A drone's satellite receiver also holds its compass, so it has to stand clear of the power wiring and always face the same way.

- Datum: the mast's axis on the upper deck; x forward.
- Deck: 1.5 mm aluminium with two holes for M3 screws from below, at (0, ±4).
- Receiver: 38 mm across, flat underneath, with two M3 threads 5 mm deep at (-3, ±11). Its 2.5 mm lead comes out underneath, at (16.5, 0).
- The compass should be at least 70 mm above the power board, which lies 35 mm below the deck's upper face.
- The flight controller's end is 10 mm behind the axis, and its top is 24 mm above the deck. The receiver overhangs it, and leads must pass between.
- The whole craft may be at most 600 mm high; the deck is at 442 mm and the receiver is 34 mm tall.
- 200 a year, outdoors in dry weather.

A steel mast would disturb the compass, so this one is 6061-T6, turned in one piece with its head.

It is 47 mm high. That puts the receiver about 82 mm above the power board and 23 mm above the flight controller, and its top at about 523 mm.

The stem is 14 mm in diameter, which leaves 3 mm to the flight controller. Its foot has two M3 threads, 7.5 mm deep, at y = ±4. Two screws stop it from turning, as a single central one would not.

The head is 30 mm across and 2.5 mm thick. Its edge just clears the receiver's lead, by 0.25 mm. Its two holes follow the receiver's off-centre threads, so the receiver fits the mast one way only. The foot would also fit the deck half a turn round, so the mast's direction must be checked when it is fitted. The screws go in from below, beside the stem. They must be A4 stainless or brass, because ordinary steel screws so close to the compass would disturb it too. The small cone under the head is kept to 1 mm, which leaves about 0.5 mm beside a 5.7 mm screw head.

CAD program (build123d, mm):

```python
"""Mast."""

from build123d import *

M3 = 3
M3_CLOSE = 3.2
THREAD_DEPTH = 7.5
MAST_D = 14
MAST_H = 47
MAST_HEAD_D = 30
MAST_HEAD_T = 2.5
MAST_CONE = 1
MAST_SCREWS = [(0, 4), (0, -4)]
GNSS_SCREWS = [(-3, 11), (-3, -11)]
ABOVE = (Align.CENTER, Align.CENTER, Align.MIN)


def half_section(points, plane=Plane.XZ):
    with BuildSketch(plane) as section:
        Polygon(*points, align=None)
    return section.sketch


neck, flare = MAST_H - MAST_HEAD_T, MAST_D / 2 + MAST_CONE
with BuildPart() as mast:
    revolve(half_section([(0, 0), (MAST_D / 2, 0), (MAST_D / 2, neck - MAST_CONE), (flare, neck), (MAST_HEAD_D / 2, neck), (MAST_HEAD_D / 2, MAST_H), (0, MAST_H)]), Axis.Z)
    with Locations(*MAST_SCREWS):
        Cylinder(M3 / 2, THREAD_DEPTH, align=ABOVE, mode=Mode.SUBTRACT)
    with Locations(*GNSS_SCREWS):
        Hole(M3_CLOSE / 2)

result = mast.part
```
